- Two arms, side by side, carry a control cabinet out from a machine's drive bracket.
- Each spans level from a vertical foot plate to the near face of an upright. That distance is 227.5 mm. The plate has an 8 mm hole on each arm's centre line, which vents the arm while it is welded.
- The uprights are 25 mm wide, stand 40 mm to each side of the middle, and start 143 mm above the floor.
- A motor cable crosses above, its underside 186 mm from the floor.
- Load on the pair, measured from the foot plate: about 20 kg at 340 mm, and 100 N from someone leaning at 470 mm.
- Painted steelwork in an indoor workshop; 300 a year.

The arm is a short cantilever. The pair carries 196 N × 0.34 m + 100 N × 0.47 m = 114 N m at the foot plate, so each arm takes 57 N m.

A square tube, 25 × 25 × 2.5 mm, has a modulus of about 1,430 mm³, which gives 40 MPa. S235 bears that with a wide margin, and it welds without preparation. The 25 mm section matches the upright's width, so the two meet flush at the sides. Level with the upright's foot, the arm's top lies 168 mm above the floor, 18 mm below the cable.

Both ends are plain square saw cuts, welded to plate and upright. The length is the full 227.5 mm. The arm has no holes of its own; the air that welding heats in it leaves through the foot plate's hole.

The model, in CadQuery:

```python
"""Support arm, drawn on end: z = 0 at the foot plate, and z runs level to the upright when fitted."""

import cadquery as cq

SPACING = 1027
DRIVE_X = -SPACING / 2
DRIVE_OUT = 202
DRIVE_END = DRIVE_X - DRIVE_OUT
BAR = 25
CABINET_X = -976
BAR_WALL = 2.5
BAR_CORNER = 3.5
FOOT_T = 8
ARM_LENGTH = DRIVE_END - FOOT_T - CABINET_X - BAR


def square_tube(length):
    outside = cq.Workplane("XY").rect(BAR, BAR).extrude(length).edges("|Z").fillet(BAR_CORNER)
    inside = (
        cq.Workplane("XY")
        .rect(BAR - 2 * BAR_WALL, BAR - 2 * BAR_WALL)
        .extrude(length)
        .edges("|Z")
        .fillet(BAR_CORNER - BAR_WALL)
    )
    return outside.cut(inside)


arm = square_tube(ARM_LENGTH)

result = arm
```
